Upper piston of a tandem cylinder; it drives a cutting blade through two rods. Datum: centre of the underside, z up.

- Bore 40 mm, stroke 20 mm. At the top the piston itself must stop on a flat roof at z = 18, with 1960 N.
- Opening air enters through the bore wall, a 4 mm hole centred at z = 15.25.
- A stem from below: 8.96 mm shoulder at z = 4.5, M6 × 0.75 end 8 mm long. Closing air leaves its cross hole at z = 1.5 and must spread under the piston.
- Two 7.95 mm rods at x = ±10, ends at z = 14.5 on 1 mm copper washers. M4 screws come up through piston and rods at 4.5 kN; their heads seat at z = 7.5 under another such washer, 8 mm across.
- The rods' pitch is set elsewhere; the piston must be free to centre itself.
- Rings: seal 40 × 32 × 3, guide 40 × 37 × 3, magnet 39 × 33 × 3.
- 400 a year.

Turned 6061-T6, with the rod seats milled afterwards. The body is 16 mm high, enough for three ring grooves, and 39.6 mm in diameter, so the guide ring does the running.

A 20 mm boss, 2 mm high, makes the stop. It presses on the roof with about 8 MPa and leaves a ring-shaped room where the opening air can enter and push.

Below, a 16 mm recess, 3 mm deep, receives air from the stem's cross hole. A 9 mm pilot above it centres the stem.

Each rod screw's head sinks into an 8.5 mm seat, 8.5 mm deep. Five millimetres of metal remain between the two copper washers. Under a 7 mm screw head, 4.5 kN gives 4500 / 23 = 200 MPa before the washer spreads it, below the alloy's yield of about 270 MPa. The rod seats are 8.4 mm wide for 7.95 mm rods, so the piston finds its own centre in the bore before the screws are tightened.

The model, in build123d:

```python
"""Upper piston. Carries the magnet, both rods and the closing stop; the stem's air comes out in its recess"""

from build123d import *

M6_FINE = (6, 0.75, 5.25)
M4_CLEAR = 4.5
LEAD_IN, EDGE_BREAK = 0.5, 0.3
BORE = 40
STOP_BOSS_D, STOP_BOSS_H = 20, 2  # closing stop on the upper piston; the opening air comes in round it
PISTON_D = 39.6
UPPER_PISTON_H = 16
SEAL_ROOT = 32
SEAL_GROOVE_W = 3.5
BAND_ROOT = 37
BAND_GROOVE_W = 3.15
MAGNET_ROOT = 33
MAGNET_GROOVE_W = 3.15
UPPER_GROOVES = {"band": (1.8, BAND_GROOVE_W, BAND_ROOT), "seal": (6.4, SEAL_GROOVE_W, SEAL_ROOT), "magnet": (11.3, MAGNET_GROOVE_W, MAGNET_ROOT)}
PILOT_DEPTH = 1.5
ROD_SEAT_D, ROD_SEAT_H = 8.4, 2.5  # lets the upper piston centre itself in the bore before its screws are tightened
UPPER_RECESS_D, UPPER_RECESS_H = 16, 3
ROD_SCREW_SEAT_D, ROD_SCREW_SEAT_H = 8.5, 8.5
STEM_TAP_DEPTH, STEM_DRILL_DEPTH = 9.2, 10.4
STEM_NOMINAL = 9
ROD_PITCH = 20


def pair(pitch):
    return (-pitch / 2, pitch / 2)


ROD_XS = pair(ROD_PITCH)
STAND = (Align.CENTER, Align.CENTER, Align.MIN)
HANG = (Align.CENTER, Align.CENTER, Align.MAX)


def countersink(d, lead):
    Cone(d / 2, d / 2 + lead, lead, align=HANG, mode=Mode.SUBTRACT)


def flat_hole(d, depth, lead=0):
    Cylinder(d / 2, depth, align=HANG, mode=Mode.SUBTRACT)
    if lead:
        countersink(d, lead)


def facing(origin, way):
    return Plane(origin, z_dir=way)


def half_section(points):
    """A section in (radius, height), to be revolved about Z."""
    with BuildSketch(Plane.XZ) as section:
        Polygon(*points, align=None)
    return section.sketch


def ring_groove(z, width, inner_d, outer_d):
    revolve(half_section([(inner_d / 2, z), (outer_d / 2, z), (outer_d / 2, z + width), (inner_d / 2, z + width)]), Axis.Z, mode=Mode.SUBTRACT)


with BuildPart() as piston:
    Cylinder(PISTON_D / 2, UPPER_PISTON_H, align=STAND)
    chamfer(piston.edges().filter_by(GeomType.CIRCLE), LEAD_IN)
    for z, width, root in UPPER_GROOVES.values():
        ring_groove(z, width, root, BORE)
    with Locations(facing((0, 0, 0), (0, 0, -1))):
        flat_hole(UPPER_RECESS_D, UPPER_RECESS_H)
        with Locations((0, 0, -UPPER_RECESS_H)):
            flat_hole(STEM_NOMINAL, PILOT_DEPTH, EDGE_BREAK)
        with Locations((0, 0, -UPPER_RECESS_H - PILOT_DEPTH)):
            flat_hole(M6_FINE[0], STEM_TAP_DEPTH)
            flat_hole(M6_FINE[2], STEM_DRILL_DEPTH)
    with Locations(*[facing((x, 0, 0), (0, 0, -1)) for x in ROD_XS]):
        flat_hole(ROD_SCREW_SEAT_D, ROD_SCREW_SEAT_H)
    with Locations((0, 0, UPPER_PISTON_H)):
        Cylinder(STOP_BOSS_D / 2, STOP_BOSS_H, align=STAND)
    chamfer(piston.edges().group_by(Axis.Z)[-1], EDGE_BREAK)
    with Locations(*[(x, 0, UPPER_PISTON_H + STOP_BOSS_H) for x in ROD_XS]):
        flat_hole(ROD_SEAT_D, STOP_BOSS_H + ROD_SEAT_H, EDGE_BREAK)
        flat_hole(M4_CLEAR, UPPER_PISTON_H)

result = piston.part
```
